The scale plate of a 0 to 50 µA pointer meter, read to 1 µA. Datum: centre of the round case; y up, heights from the plate's face.

- Case bore radius 30.1 mm. The window shows a radius of 28.4 mm, above y = -12.5.
- Pointer: axis at (0, -18), tip radius 32 mm, blade 0.45 mm wide and 1.1 mm above the face, swinging 45° either side of vertical.
- The pointer's root rises through the plate's plane, sweeping a radius of 4.1 mm. A zero lever and its pin work below the axis, within 3.5 mm either side.
- The movement and pointer are already in place when the plate is fitted.
- Two pillars at (±19, -17) take 2.2 mm screws.
- Two wire stops, 0.3 mm thick, need locating holes at (11.9, -17.1) and (-12.9, -13.3).
- Must stay flat and legible for years; not magnetic.
- 20,000 a year.

With the pointer only 1.1 mm above it, the plate must stay flat, so it is aluminium 5052, 0.8 mm thick. Its radius is 29.8 mm, for 0.3 mm of play in the case.

The pointer is already on, so a plain hole won't do. A notch 10.4 mm wide runs from the axis to the lower edge: the plate slides in from above, notch first, under the blade. It clears the pointer's root by 1.1 mm.

The scale is an arc of 30 mm radius over 90°, with 51 ticks 0.94 mm apart. They run outward, 2 mm long, 3 mm at each five and 4 mm and bolder at each ten. The pointer's tip overlaps them by 2 mm.

With ticks alone, a user couldn't tell 50 µA from 50 mA. So 0, 10, 20, 30, 40 and 50 stand at the long ticks, 3 mm high and centred 26 mm from the pointer's axis, 2.3 mm inside the arc. "µA" stands below them, 18 mm from the axis. Their strokes are 0.4 mm wide, like the long ticks, and are engraved and filled with them.

One laser set-up engraves the ticks, figures and unit 0.25 mm deep and cuts the outline, so scale, notch and screw holes agree. White paint and a black fill follow. The stops' holes are 0.6 mm, easy for a 0.3 mm wire.

CAD program (FreeCAD, mm):

```python
"""Dial."""

from math import atan2, cos, degrees, hypot, radians, sin, sqrt
import FreeCAD as App
import Part
from FreeCAD import Vector

M2_HOLE = 2.4
PIVOT_Y, SCALE_R, SWING, DIVISIONS = -18, 30, 90, 50
TICK_LONG, TICK_MID, TICK_SHORT, TICK_W, TICK_BOLD, TICK_DEEP = 4, 3, 2, 0.25, 0.4, 0.25
FIGURE_R, UNIT_R, FIGURE_PITCH = 26, 18, 2.3
DIAL_R = 29.8
DIAL_T = 0.8
NOTCH_R = 5.2
PILLAR_X = 19
PILLAR_Y = -17
STOP_WIRE = 0.3
STOP_R = 7.6
STOP_HOOK_R = 1.3
OVERRUN = 5
STOP_TAIL = 7
TANG_HOLE = 0.6
BLADE_W = 0.45
Z_AXIS = Vector(0, 0, 1)
STOP_AT = App.Placement(
    Vector(0, PIVOT_Y, 0), App.Rotation(Z_AXIS, -SWING / 2 - OVERRUN)
).multVec(Vector((BLADE_W + STOP_WIRE) / 2, STOP_R, 0))
STOP_REACH = sqrt(hypot(STOP_AT.x - PILLAR_X, STOP_AT.y - PILLAR_Y) ** 2 - STOP_HOOK_R ** 2)
TICKS = [
    (SWING / 2 - i * SWING / DIVISIONS, TICK_SHORT if i % 5 else TICK_MID if i % 10 else TICK_LONG)
    for i in range(DIVISIONS + 1)
]
HOOKS = [
    App.Placement(
        Vector(s * PILLAR_X, PILLAR_Y, 0),
        App.Rotation(
            Z_AXIS,
            degrees(atan2(STOP_AT.y - PILLAR_Y, s * (STOP_AT.x - PILLAR_X)) + atan2(STOP_HOOK_R, STOP_REACH)),
        ),
    )
    for s in (-1, 1)
]
TANGS = [hook.multVec(Vector(STOP_TAIL, STOP_HOOK_R, 0)) for hook in HOOKS]
# Centre lines of the strokes, from the middle of each character; 3 mm high once engraved
STROKES = {
    "0": [[(0, 1.3), (s * 0.2, 1.3), (s * 0.7, 0.8), (s * 0.7, -0.8), (s * 0.2, -1.3), (0, -1.3)] for s in (-1, 1)],
    "1": [[(0, 1.5), (0, -1.5)], [(0, 1.2), (-0.5, 0.8)]],
    "2": [[(-0.7, 1.3), (0.2, 1.3), (0.7, 0.8), (0.7, 0.4), (-0.7, -0.8), (-0.7, -1.3), (0.9, -1.3)]],
    "3": [[(-0.7, 1.3), (0.2, 1.3), (0.7, 0.8), (0.7, 0.5), (0.2, 0), (0.7, -0.5), (0.7, -0.8), (0.2, -1.3), (-0.7, -1.3)]],
    "4": [[(-0.7, 1.5), (-0.7, -0.4), (0.9, -0.4)], [(0.4, 0.5), (0.4, -1.5)]],
    "5": [[(0.7, 1.3), (-0.7, 1.3), (-0.7, 0.2), (0.2, 0.2), (0.7, -0.3), (0.7, -0.8), (0.2, -1.3), (-0.7, -1.3)]],
    "u": [[(-0.7, 0.6), (-0.7, -2.1)], [(-0.7, -1.3), (0.7, -1.3), (0.7, 0.6)]],  # the micro sign, with its tail
    "A": [[(-0.7, -1.5), (-0.7, 0.8), (-0.2, 1.3), (0.2, 1.3), (0.7, 0.8), (0.7, -1.5)], [(-0.7, -0.1), (0.7, -0.1)]],
}


def pair(x, *rest):
    return [Vector(-x, *rest), Vector(x, *rest)]


def stroke(points):
    """The outline of a bold line through these points, mitred at its corners."""
    ways = [atan2(y2 - y1, x2 - x1) for (x1, y1), (x2, y2) in zip(points, points[1:])]
    sides = []
    for (x, y), a, b in zip(points, ways[:1] + ways, ways + ways[-1:]):
        reach = TICK_BOLD / 2 / cos((b - a) / 2)
        sides.append((x, y, -reach * sin((a + b) / 2), reach * cos((a + b) / 2)))
    return [(x + dx, y + dy) for x, y, dx, dy in sides] + [(x - dx, y - dy) for x, y, dx, dy in reversed(sides)]


def plate(curves, depth):
    """A plate with this outline, from z = 0 down."""
    wire = Part.Wire([curve.toShape() for curve in curves])
    return Part.Face(wire).extrude(Vector(0, 0, -depth))


rim_left, rim_right = pair(NOTCH_R, -sqrt(DIAL_R ** 2 - NOTCH_R ** 2), 0)
notch_left, notch_right = pair(NOTCH_R, PIVOT_Y, 0)
dial = plate(
    [
        Part.Arc(rim_right, Vector(0, DIAL_R, 0), rim_left),
        Part.LineSegment(rim_left, notch_left),
        Part.Arc(notch_left, Vector(0, PIVOT_Y + NOTCH_R, 0), notch_right),
        Part.LineSegment(notch_right, rim_right),
    ],
    DIAL_T,
)
holes = [(point, M2_HOLE) for point in pair(PILLAR_X, PILLAR_Y, 0)] + [(point, TANG_HOLE) for point in TANGS]
for point, diameter in holes:
    dial = dial.cut(Part.makeCylinder(diameter / 2, DIAL_T + 2, point - Vector(0, 0, DIAL_T + 1)))

# Scale arc with round ends
s, c = sin(radians(SWING / 2)), cos(radians(SWING / 2))
outer, inner = SCALE_R + TICK_W / 2, SCALE_R - TICK_W / 2
end_x, end_y = SCALE_R * s + TICK_W / 2 * c, SCALE_R * c - TICK_W / 2 * s
outer_left, outer_right = pair(outer * s, outer * c, 0)
inner_left, inner_right = pair(inner * s, inner * c, 0)
end_left, end_right = pair(end_x, end_y, 0)
scale = plate(
    [
        Part.Arc(outer_left, Vector(0, outer, 0), outer_right),
        Part.Arc(outer_right, end_right, inner_right),
        Part.Arc(inner_right, Vector(0, inner, 0), inner_left),
        Part.Arc(inner_left, end_left, outer_left),
    ],
    TICK_DEEP,
)

marks = []
for angle, length in TICKS:
    width = TICK_BOLD if length == TICK_LONG else TICK_W
    tick = Part.makeBox(width, length, TICK_DEEP, Vector(-width / 2, SCALE_R, -TICK_DEEP))
    marks.append(tick.rotated(Vector(0, 0, 0), Z_AXIS, angle))

# Figures at the long ticks, and the unit below them
figures = [(str(i), FIGURE_R, angle) for i, (angle, length) in enumerate(TICKS) if length == TICK_LONG]
for text, r, angle in [*figures, ("uA", UNIT_R, 0)]:
    for n, character in enumerate(text):
        x = (n - (len(text) - 1) / 2) * FIGURE_PITCH
        for line in STROKES[character]:
            points = [Vector(x + px, r + py, 0) for px, py in stroke(line)]
            outline = Part.makePolygon(points + points[:1])
            mark = Part.Face(outline).extrude(Vector(0, 0, -TICK_DEEP))
            marks.append(mark.rotated(Vector(0, 0, 0), Z_AXIS, angle))

scale = scale.multiFuse(marks).removeSplitter().translated(Vector(0, PIVOT_Y, 0))

result = dial.cut(scale).removeSplitter()
Part.show(result)
```
